Each side of a drone's wing hangs on the fuselage by one of these, 48 a year. Take the wing spar's axis as the datum: a 75 mm tube with an 8.1 mm vertical hole for a cross bolt that comes up from below. Two flat fuselage faces stand square to the part, 96 mm ahead of the axis and 389 mm behind it. M8 bolts come through the front face at heights of +13 and −13 mm, and through the rear face at −42 and −68 mm. The part is lowered between the faces during assembly. At 3.8 g it passes about 2.5 kN of lift from the spar to the fuselage, and some 0.5 kN m of pitching moment.

Lift and pitch arrive at a tube and leave at two faces 485 mm apart, so this is a flat beam with a boss near its front. I cut it by laser from 15 mm 6061-T6, then bore, face and tap it on the mill. In 15 mm, an M8 thread in the end still has 3.5 mm of metal each side. The threads are 30 mm deep.

The boss is bored 75.1 mm. One M8 bolt locks the spar: clearance up to the tube, thread above it. Pitching moment loads that bolt with 500 / 0.075 = 6.7 kN at each wall, but reaches the rear bolts as only about 1 kN. The long rear part can therefore be a truss, with four windows between edges about 10 mm deep and 10 mm posts.

Each end is 0.05 mm short of its face, so the rib goes in without force and the bolts close the gap.

The part in build123d (millimetres):

```python
"""Root rib. The origin is on the spar's axis, in the middle of the plate: x runs aft, y up, z along the spar."""

import math
from collections import namedtuple
from build123d import *

Frame = namedtuple("Frame", "y thick screws")  # a fuselage frame: front face, measured aft from the drone's nose; thickness; heights of screws that this part doesn't use
SLIP = 0.1
LEAD_IN = 0.5
PITCH = {3: 0.5, 4: 0.7, 5: 0.8, 6: 1, 8: 1.25, 10: 1.5}  # ISO 261 coarse
CORE = {3: 2.5, 4: 3.3, 5: 4.2, 6: 5, 8: 6.8, 10: 8.5}
ROW_PITCH = 20  # of those screws
WING_FRAME = Frame(1940, 12, (*range(860, 900, ROW_PITCH), *range(1070, 1190, ROW_PITCH)))
GEAR_FRAME = Frame(2443, 12, (*range(885, 945, ROW_PITCH), 1020))
SPAR_Y = 2051
SPAR_D = 75
ROOT_RIB_T = 15
ROOT_BOLTS_Z = (0, -55)
ROOT_BOLT_PITCH = 26
BOSS = (56, -50)
YOKE_T = 3


def facing(point, normal):
    return Plane(point, z_dir=normal).location


def cell(corners, inset, radius):
    """A window inside these corners."""
    return Face(Wire.make_polygon(corners).offset_2d(-inset - radius).offset_2d(radius))


DOWN = (Align.CENTER, Align.CENTER, Align.MAX)
X = Vector(1, 0, 0)
Y = Vector(0, 1, 0)
OVER = Rot(180, 0, 0)


def drill(places, d, depth):
    """Holes in the piece being built, into the -z of each place."""
    with Locations(*places):
        Cylinder(d / 2, depth, align=DOWN, mode=Mode.SUBTRACT)


def tap(places, d, depth):
    """Blind threads, with the core hole drilled on past them."""
    drill(places, d, depth)
    drill(places, CORE[d], depth + math.ceil(2.5 * PITCH[d]))


def lead_in(places, d):
    with Locations(*places):
        Cone(d / 2, d / 2 + LEAD_IN, LEAD_IN, align=DOWN, mode=Mode.SUBTRACT)


def seat(at, d, thick):
    """A bore through a plate, chamfered on both faces."""
    drill([Pos(*at, thick / 2)], d, thick)
    lead_in([Pos(*at, thick / 2), Pos(*at, -thick / 2) * OVER], d)


def cut(*faces):
    for face in faces:
        add(face, mode=Mode.SUBTRACT)


def spar_boss(thick, d=SPAR_D, boss=BOSS):
    """The spar's bore in a metal rib, and the cross bolt, from below, that takes its torque."""
    seat((0, 0), d + SLIP, thick)
    drill([facing((0, boss[1], 0), -Y)], 8.1, -boss[1])
    drill([facing((0, boss[0], 0), Y)], 8, boss[0])


ROOT_RIB_Y = (WING_FRAME.y + WING_FRAME.thick + YOKE_T - SPAR_Y + 0.05, GEAR_FRAME.y - YOKE_T - SPAR_Y - 0.05)
ROOT_BOLTS = [(z + ROOT_BOLT_PITCH / 2, z - ROOT_BOLT_PITCH / 2) for z in ROOT_BOLTS_Z]

(front, rear), (z0, z1), half = ROOT_RIB_Y, ROOT_BOLTS_Z, ROOT_BOLT_PITCH / 2 + 10
top, bottom = ([(y, a + (b - a) * (y - 25) / (rear - 25)) for y in (42, 135, 210, 285, rear - 34)] for a, b in ((BOSS[0] - 6, z1 + half - 4), (BOSS[1] + 6, z1 - half + 4)))
with BuildPart() as part:
    with BuildSketch():
        Polygon((front, z0 - half), (-25, BOSS[1]), (25, BOSS[1]), (rear, z1 - half), (rear, z1 + half), (25, BOSS[0]), (-25, BOSS[0]), (front, z0 + half), align=None)
        for k in range(4):
            cut(cell([bottom[k], bottom[k + 1], top[k + 1], top[k]], 5, 26 - 4 * k))
    extrude(amount=ROOT_RIB_T / 2, both=True)
    spar_boss(ROOT_RIB_T)
    tap([facing((y, z, 0), X * end) for y, end, pair in zip(ROOT_RIB_Y, (-1, 1), ROOT_BOLTS) for z in pair], 8, 30)

result = part.part
```
